A tire rack's side frame needs a member that holds up the tip of its bottom rail and keeps the end tire from toppling out sideways. Taking the frame's back face as zero outwards and the rail's underside as zero upwards, it starts at the outer corner of a 30 mm square steel upright, 710 mm up at that face, whose end is cut at 45 degrees. It ends at the rail's outer corner, 765 mm out at zero height; the rail is also 30 mm square steel, cut at 32.5 degrees to its length. The tip hangs on it with up to 610 N, with half as much again in reserve. A typical tire is 650 mm across, centred 383 mm out and 312 mm up, and should be supported close to its top. Damp garage use; 40,000 a year.

A straight member would be in pure tension, but it would pass close to the tire's centre and let the upper front lean out. So this one leaves the upright level, bends once through 65 degrees and slopes down to the rail. It crosses the sidewall to within a few millimetres of the tire's top.

It is 30 x 30 x 1.8 mm S355 tube, to match its neighbours. The bend has a 255 mm centre-line radius, 8.5 tube depths. The outer wall stretches by only 15 / 255 = 6 percent, and the thin inner wall is less likely to buckle. Long straight runs at both ends give the bender a grip.

The bend stands 238 mm off the line between the joints. If those were hinges, it would see 213 N·m, or 125 MPa, well under 355 MPa. Both mitres are trimmed in a jig after bending, so springback doesn't spoil the fit. Powder coat follows welding.

The part in CadQuery (millimetres):

```python
"""Brace."""

from math import cos, radians, sin, tan
import cadquery as cq

TUBE, TUBE_R = 30, 3
TUBE_WALL = 1.8  # as on the upright and the rail
HEIGHT, DEPTH = 710, 765
SLOPE, BEND_R = 65, 255
TANGENT = (BEND_R + TUBE / 2) * tan(radians(SLOPE / 2))
BRACE_LEVEL = DEPTH - HEIGHT / tan(radians(SLOPE)) - TANGENT
BRACE_SLANT = HEIGHT / sin(radians(SLOPE)) - TANGENT
TIP_RISE = tan(radians(SLOPE / 2))

# the path runs one tube width past each end, for the mitres to trim
path = (
    cq.Workplane("XZ")
    .moveTo(-TUBE, HEIGHT - TUBE / 2)
    .hLine(TUBE + BRACE_LEVEL)
    .tangentArcPoint((BEND_R * sin(radians(SLOPE)), BEND_R * (cos(radians(SLOPE)) - 1)))
    .polarLine(BRACE_SLANT + TUBE, -SLOPE)
    .wire()
)


def bent_bar(size, radius):
    section = cq.Sketch().rect(size, size).vertices().fillet(radius)
    return (
        cq.Workplane("YZ", origin=(-TUBE, 0, HEIGHT - TUBE / 2))
        .placeSketch(section)
        .sweep(path)
    )


# side view of the space between the top and tip mitres
mitres = (
    cq.Workplane("XZ")
    .polyline([
        (-TUBE, HEIGHT + TUBE),
        (2 * TUBE, HEIGHT - 2 * TUBE),
        (DEPTH - 2 * TUBE, 2 * TUBE * TIP_RISE),
        (DEPTH + TUBE, -TUBE * TIP_RISE),
        (DEPTH + TUBE, HEIGHT + TUBE),
    ])
    .close()
    .extrude(TUBE, both=True)
)

brace = (
    bent_bar(TUBE, TUBE_R)
    .cut(bent_bar(TUBE - 2 * TUBE_WALL, TUBE_R - TUBE_WALL))
    .intersect(mitres)
)

result = brace
```
